We need the lug that ties a sloping brace to the end of a lifter's beam. A pair stands on a square steel collar with a 3.5 mm wall, one lug on each side of the brace.

Datum: collar top, on the brace pin's centre line.

- Pin: M16, 51.5 mm up. The brace is 14 mm thick with an end radius of 24 mm.
- A 10 mm steel frame crosses the beam. Its near face is 55.5 mm outboard and its top edge 11.5 mm up.
- A hose bracket is welded across the tops of both lugs, 76.5 mm up, from 11 to 31 mm outboard.

Each lug takes 8.5 kN, and up to twice that in a proof test, pulling inboard and upward at 22°. Lugs, collar and frame can all be welded. Indoor use. 240 a year.

In use the pull's level part is 7.9 kN, acting 51.5 mm above a thin wall. It tips the lug inboard and lifts its outboard toe. The shape mainly has to deal with that.

I make the base 111 mm long, so that the toe just meets the frame's face, and 11.5 mm high there, level with the frame's top. Welded to the frame, the toe pulls on 10 mm steel instead of prying at the 3.5 mm wall. Above the toe the sides taper to a 104 mm body. The outline is symmetric, so a lug can't be fitted the wrong way round.

Laser-cut S355, 8 mm thick, is enough: in the test the pin bears with 17 000 / (16 × 8) = 133 MPa. The hole is 17 mm. The top corners have a 20 mm radius, which leaves a flat reaching 32 mm from the centre, just enough for the hose bracket. The lug is zinc coated after welding.

The model, in CadQuery:

```python
"""Brace lug."""

import cadquery as cq

OUTER_MIN = 1225.5
BEAM_Z = 210
SLEEVE = (90, 3.5, 7)
OVER_SLEEVE = (100, 3.5, 7)
SLIP = (OVER_SLEEVE[0] - SLEEVE[0]) / 2 - OVER_SLEEVE[1]  # a side, between a tube and the one that slips over it; the tightest stock to EN 10219, galvanised, still leaves 0.4 in all
SADDLE_L = 80
GUIDE_FLANGE = 5
MOUTH_T = 10
MOUTH_EAR = 52
MOUTH_EAR_R = 8
FRAME_W = 2 * (MOUTH_EAR + MOUTH_EAR_R)  # the mouth plate is a full frame, whose top bar carries the brace lugs' toes
MOUTH_X = OUTER_MIN - SADDLE_L / 2
SLEEVE_END = MOUTH_X - GUIDE_FLANGE - MOUTH_T
LOCK_X = 1115
COLLAR_TOP = BEAM_Z + OVER_SLEEVE[0] / 2 - SLIP  # a collar hangs on the sleeve's top
BRACE_HOLE = 17
BRACE_FOOT = (LOCK_X, 310)
LUG_W, LUG_T, LUG_TOP = 104, 8, 335
LUG_TOE = (SLEEVE_END - LOCK_X, BEAM_Z + FRAME_W / 2 - COLLAR_TOP)  # its toe reaches the mouth plate, which takes the brace's prying

toe, low = LUG_TOE
top = LUG_TOP - COLLAR_TOP

lug = (
    cq.Workplane("XY")
    .polyline([
        (-toe, 0), (toe, 0), (toe, low), (LUG_W / 2, 2 * low),
        (LUG_W / 2, top), (-LUG_W / 2, top), (-LUG_W / 2, 2 * low), (-toe, low),
    ])
    .close()
    .extrude(LUG_T)
    .edges("|Z").edges(">Y").fillet(20)
    .faces(">Z").workplane(origin=(0, BRACE_FOOT[1] - COLLAR_TOP, 0))
    .hole(BRACE_HOLE)
)

result = lug
```
